The blade motor of a robotic mower stands in a round cup, which slides up and down through the floor of a sealed housing to set the cutting height. Spray and wet grass come from below. A seal is needed between the cup and the sleeve that surrounds it.

Datum: the cup's axis at the housing's inner floor, z up.
- Sleeve: 83 mm outside, 76.4 mm bore, ends at z = 7.
- Cup: a smooth cylinder of 73.6 mm, which slides 35 mm. At its lowest, its lugs come down to z = 13.
- The nearest boss beside the sleeve stands 45.8 mm from the axis.
- Protection to IP45 in every position.
- The cup is moved by a hand key a few times a season, and stands still otherwise.
- The seal must go on without glue, and stay put as the cup moves.
- 3,000 a year.

The seal has to hold on a fixed sleeve and wipe a sliding cup, in one piece. EPDM stands weather and water and stretches well, so I press-mould it.

A cuff grips the outside of the sleeve. Its bore is 81.3 mm against the sleeve's 83, so it is stretched by about 2% and needs no clamp. It starts 1 mm above the floor. A roof 1.5 mm thick lies on the sleeve's end and sets the height.

From the roof a lip leans up and inward to a bore of 70.9 mm as moulded, which is 1.35 mm a side less than the cup. The cuff, as it is stretched, takes the roof and the lip outward with it by about 0.85 mm a side. A lip moulded only 0.5 mm a side less than the cup would end up about 0.35 mm clear of it all round, and wouldn't seal. So the lip and the roof's inner edge are moulded 0.85 mm a side further in. On the sleeve the lip opens to about 72.6 mm and presses on the cup with 0.5 mm all round, which also covers a cup that stands slightly off centre. The lip thins toward its edge, so that it follows the cup without gripping it hard.

The lip ends 11.1 mm above the floor, about 2 mm under the lugs at the lowest setting. The cuff is 87.8 mm outside before it is stretched, and clears the nearest boss by about 1 mm afterwards.

The part in CadQuery (millimetres):

```python
"""Cup seal. Stretched over the housing's sleeve; its lip wipes the cup. The housing's inner floor lies at z = 115 (INSIDE_Z)."""

import cadquery as cq

WALL = 3
FLOOR_Z = 112
INSIDE_Z = FLOOR_Z + WALL
SLEEVE_R = 41.5
SLEEVE_Z = 122
WIPED_R = 36.8
LIP_GRIP = 0.5  # a side, once the cuff is on the sleeve
STRETCH = 0.85  # of the cuff, a side; it takes the lip outward as far

lip, cuff, top = WIPED_R - LIP_GRIP - STRETCH, SLEEVE_R - STRETCH, SLEEVE_Z + 1.5
seal = (
    cq.Workplane("XZ")
    .polyline([
        (cuff, INSIDE_Z + 1),
        (SLEEVE_R + 2.4, INSIDE_Z + 1),
        (SLEEVE_R + 2.3, top),
        (lip + 2.9, top),
        (lip + 1.1, top + 2.6),
        (lip, top + 1.8),
        (lip + 1.3, SLEEVE_Z),
        (cuff, SLEEVE_Z),
    ])
    .close()
    .revolve(360, (0, 0, 0), (0, 1, 0))
)

result = seal
```
